Two equal wheels carry each track belt of a window cleaning robot, one driven with up to 1.1 N m and one idling, in water and detergent. The belt has 45 teeth of T5 profile, is 17 mm wide and runs over axles 57.5 mm apart; each axle is 6 mm thick with a knurl and a flat 2.5 mm from its centre, and gives the wheel 20 mm of length. From the inner end, a separate flange closes the outer end at 20 mm, and its 10 mm hub reaches back to 15 mm; the glass loads each wheel with 37 N, the belt with 54 N, and 120,000 wheels are needed a year.

The belt is 225 mm long and its two straight runs take 115. The other 110 mm wraps half of each wheel, so a whole wheel has 22 teeth. I mould it in acetal, which runs wet without grease and holds its size.

The inner flange, 36.4 mm across, is part of the wheel. The outer end stays open so that the belt can go on from there, and between the flanges the belt has 17.4 mm. To avoid a thick lump I hollow the wheel from the open end. At least 1.7 mm is left under the tooth grooves, and six ribs 1.4 mm thick tie the rim to the hub.

The hub stops at 15 mm, where the loose flange's hub begins. Its bore is 5.97 mm with a matching flat, so it presses over the knurl and the flat helps carry the torque. The teeth have 0.5° of draft and draw straight off.

CAD program (CadQuery, mm):

```python
"""Track wheel."""

from math import radians, tan
import cadquery as cq

WALL = 2
DRAFT = 1
INSIDE_R = WALL / 2
WHEEL_TEETH, WHEEL_R, WHEEL_HALF, FLANGE_R, FLANGE_T, FLANGE_HUB = 22, 17.1, 10, 18.2, 1.3, 5
AXLE_D = 6
AXLE_FLAT = 2.5
WHEEL_BORE, WHEEL_FLAT = AXLE_D - 0.03, AXLE_FLAT - 0.01  # pressed over a knurl


def post(d, z0, z1, draft=DRAFT):
    """A round post or core pin, d across at z0 and narrowing toward z1."""
    high = abs(z1 - z0)
    way = cq.Vector(0, 0, 1 if z1 > z0 else -1)
    cone = cq.Solid.makeCone(d / 2, d / 2 - high * tan(radians(draft)), high, cq.Vector(0, 0, z0), way)
    return cq.Workplane(obj=cone)


def turned(*profile):
    """The profile (radius, height) revolved about Z."""
    return cq.Workplane("XZ").polyline(profile).close().revolve(360, (0, 0, 0), (0, 1, 0))


def keyed(d, flat, length):
    """A round bar with a flat toward +X."""
    beyond = cq.Workplane().box(d, d, length, centered=(False, True, False)).translate((flat, 0, 0))
    return cq.Workplane().circle(d / 2).extrude(length).cut(beyond)


def lead_in(d, z, way, size=0.4):
    """The chamfer at the mouth of a bore that goes from z along way."""
    return turned((0, z), (d / 2 + size, z), (d / 2 - 0.1, z + way * (size + 0.1)), (0, z + way * (size + 0.1)))


def flange():
    return turned((0, 0), (FLANGE_R - 0.4, 0), (FLANGE_R, 0.4), (FLANGE_R, FLANGE_T - 0.2), (WHEEL_R, FLANGE_T), (0, FLANGE_T))


def make_track_wheel():
    """T5 wheel with its inner flange."""
    top, hub = 2 * WHEEL_HALF - FLANGE_T, 2 * WHEEL_HALF - FLANGE_HUB
    groove = (
        cq.Workplane(cq.Plane(origin=(0, 0, top), xDir=(1, 0, 0), normal=(0, 0, -1)))
        .polyline([(WHEEL_R + 0.5, -1.8), (WHEEL_R + 0.5, 1.8), (WHEEL_R - 1.5, 1.05), (WHEEL_R - 1.5, -1.05)])
        .close()
        .extrude(top - FLANGE_T, taper=0.5)
    )
    x0, x1 = 4, WHEEL_R - 2.6
    rib = (
        cq.Workplane("XY", origin=(0, 0, 1.8))
        .center((x0 + x1) / 2, 0)
        .rect(x1 - x0, 1.4)
        .extrude(hub - 1 - 1.8, taper=0.5)
    )

    wheel = post(2 * WHEEL_R, FLANGE_T, top, 0.5)
    for i in range(WHEEL_TEETH):
        wheel = wheel.cut(groove.rotate((0, 0, 0), (0, 0, 1), i * 360 / WHEEL_TEETH))
    wheel = (
        wheel.union(flange())
        .cut(post(2 * WHEEL_R - 6.4, top, 1.8))
        .union(post(AXLE_D + 4.6, 1.8, hub))
    )
    wheel = wheel.edges(
        cq.selectors.BoxSelector((-20, -20, 1.7), (20, 20, 1.9), boundingbox=True)
    ).fillet(INSIDE_R)
    for i in range(6):
        wheel = wheel.union(rib.rotate((0, 0, 0), (0, 0, 1), 30 + i * 60))
    return (
        wheel.cut(keyed(WHEEL_BORE, WHEEL_FLAT, hub))
        .cut(lead_in(AXLE_D, 0, 1, 0.3))
        .cut(lead_in(AXLE_D, hub, -1, 0.3))
    )


result = make_track_wheel()
```
